Soldering tips wear out and are changed by the operator. This sleeve holds the tip against its heater so that heat passes well. Datum: the tip's point; heights run up along the iron.

What it must fit:
- The tip's shank, 5.46 mm across, with a 6.8 mm collar from 17 to 18.5 mm. The tip tapers below 16 mm.
- The heater's nose, 7.2 mm across, from 18.5 to 39 mm, then an M8 × 0.75 thread to 45 mm. A 10 mm shoulder begins at 46.4 mm.

What it must stand:
- 450 °C for long periods, flux, and frequent loosening.
- 5 N of pressure on the tip.

It must pull on the tip's collar and not jam on the heater's shoulder. One per station, 40 a year.

At 450 °C and in flux the sleeve must neither soften nor corrode, so it is turned from stainless 303, which also machines well. Drilling and tapping in one chucking keeps the tip in line with the heater.

It is a tube, 10 mm across like the heater's shoulder and 30 mm long, from 16 to 46 mm. At the lower end a 1 mm wall with a 5.6 mm hole catches the collar and draws it against the heater's nose. Above it the bore is 7.3 mm, just clear of the nose, with 1.35 mm of wall outside.

The top 9 mm are tapped M8 × 0.75. The sleeve ends 0.4 mm short of the shoulder, so all the tightening goes into the collar. The lower edge has a 0.8 mm chamfer.

A tube smooth all round would offer no hold when flux has stuck the thread, and pliers would squeeze its thin wall. So it has two milled flats for a spanner, 9 mm across and from 22 to 30 mm up; they leave 0.85 mm of wall over the 7.3 mm bore.

The model, in CadQuery:

```python
"""Tip sleeve. Screws onto the heater and draws the tip's collar against its nose."""

import cadquery as cq

TIP_CONE = 16
TIP_D = 5.5
HEATER_D = 10
TIP_SLEEVE_END = 46
TIP_COLLAR = (17, 18.5)
TIP_THREAD = 8
SLEEVE_FLATS = 9  # across the spanner flats
FLAT_Z = (22, 30)

length = TIP_SLEEVE_END - TIP_CONE
sleeve = (
    cq.Workplane("XY", origin=(0, 0, TIP_CONE))
    .circle(HEATER_D / 2)
    .extrude(length)
    .faces("<Z").chamfer(0.8)
    .faces(">Z").chamfer(0.2)
    .faces(">Z").workplane().hole(TIP_THREAD, 9)
    .faces(">Z").workplane().hole(7.3, TIP_SLEEVE_END - TIP_COLLAR[0])
    .faces(">Z").workplane().hole(TIP_D + 0.1)
)

# flats for a spanner
flats = (
    cq.Workplane("XY", origin=(0, 0, sum(FLAT_Z) / 2))
    .pushPoints([(s * (SLEEVE_FLATS + HEATER_D) / 2, 0) for s in (-1, 1)])
    .box(HEATER_D, HEATER_D, FLAT_Z[1] - FLAT_Z[0])
)

result = sleeve.cut(flats)
```
